Your part turns a piston's vertical stroke into two equal, opposite jaw strokes. Take its own centre as datum, with z along the shaft. The jaws meet at x = 0 and slide along y. Each has a slanted slot facing you, with its floor 3.40 mm from x = 0 and a 0.5 mm radius at the floor. The slot's flanks are 11.46 mm apart along y and stand at 30° to z. On the -x side they lean towards +y as they rise, on the +x side towards -y.

You travel 3.55 mm in a space 9.4 mm high. The jaws alone must keep you from turning. A 4.70 mm shaft comes from below and ends in an M3 stud 4.0 mm long. It pushes with 197 N and pulls with 185 N. All faces are greased. Quantity: 1,500 a year.

Two ribs lean opposite ways and cross on a common web, one for each jaw. Each is milled from its own side. The height of 5.2 mm leaves (9.4 - 3.55 - 5.2) / 2 = 0.3 mm free at each end of travel.

The ribs are 11.4 mm from flank to flank, with 0.03 mm of play at each. The width of 6.75 mm leaves 0.025 mm to each slot floor, and this stops rotation. A 0.5 mm chamfer clears the radius in the slot. Where a rib overhangs the web it starts 0.4 mm from the middle, clear of the opposite jaw.

Half the push gives 98 / (sin 30° + 0.1 cos 30°) = 167 N on a flank, about 14 MPa. The pressure is modest, but the flanks slide at every stroke, so 16MnCr5 is case hardened and ground there. A ground socket 1.2 mm deep centres the shaft, and the M3 thread runs through.

The model, in build123d:

```python
"""Wedge."""

import math
from build123d import *

INCH = 25.4
M3 = (3, 0.5, 2.5)
GUIDE_D = 3 / 16 * INCH
WEDGE_ANGLE = 30  # from the piston's axis
SLOPE = math.tan(math.radians(WEDGE_ANGLE))
WEDGE_W = 6.75
WEDGE_H = 5.2
WEDGE_L = 13.4  # over the blunted tips
RIB_L = 11.4  # from flank to flank along the travel
RIB_SETBACK = 0.4  # of each rib's overhang from the middle plane
RIB_EDGE = 0.5  # clears the radius in the jaw's slot
WEDGE_SOCKET = 1.2  # locates the shaft
WEDGE_EDGE = 0.3
ROOT_R = 0.38  # inside corners of hardened pieces
BASE_FACE = Plane(origin=(0, 0, 0), x_dir=(1, 0, 0), z_dir=(0, 0, -1))


def rib_outline(side):
    """Corners (y, z) of the rib on the wedge's -x (-1) or +x (1) side, anticlockwise."""
    h, run, tip = WEDGE_H / 2, WEDGE_H / 2 * SLOPE, WEDGE_L / 2
    half = [(-tip, -h), (RIB_L / 2 - run, -h), (tip, (tip - RIB_L / 2) / SLOPE)]
    corners = half + [(-y, -z) for y, z in half]
    return corners if side < 0 else [(-y, z) for y, z in corners[::-1]]


with BuildPart() as wedge:
    # Two crossed ribs, on a web where they overlap
    for side in (-1, 1):
        with BuildSketch(Plane.YZ.offset(side * RIB_SETBACK)):
            Polygon(*rib_outline(side), align=None)
        extrude(amount=side * (WEDGE_W / 2 - RIB_SETBACK))
    with BuildSketch(Plane.YZ):
        Polygon(*rib_outline(-1), align=None)
        Polygon(*rib_outline(1), align=None, mode=Mode.INTERSECT)
    extrude(amount=RIB_SETBACK, both=True)

    # Broken outer edges, and a radius at the root of each flank
    by_x = wedge.edges().group_by(Axis.X)
    chamfer(by_x[0] + by_x[-1], RIB_EDGE)
    roots = [wedge.edges().sort_by_distance((side * RIB_SETBACK, end * (RIB_L - WEDGE_H * SLOPE / 2) / 2, side * end * WEDGE_H / 4))[0] for side in (-1, 1) for end in (-1, 1)]
    fillet(roots, ROOT_R)

    # Socket and thread for the shaft
    with Locations(BASE_FACE.offset(WEDGE_H / 2)):
        CounterBoreHole(M3[0] / 2, GUIDE_D / 2, WEDGE_SOCKET)
        CounterSinkHole(GUIDE_D / 2, GUIDE_D / 2 + WEDGE_EDGE, WEDGE_SOCKET, counter_sink_angle=90)

result = wedge.part
```
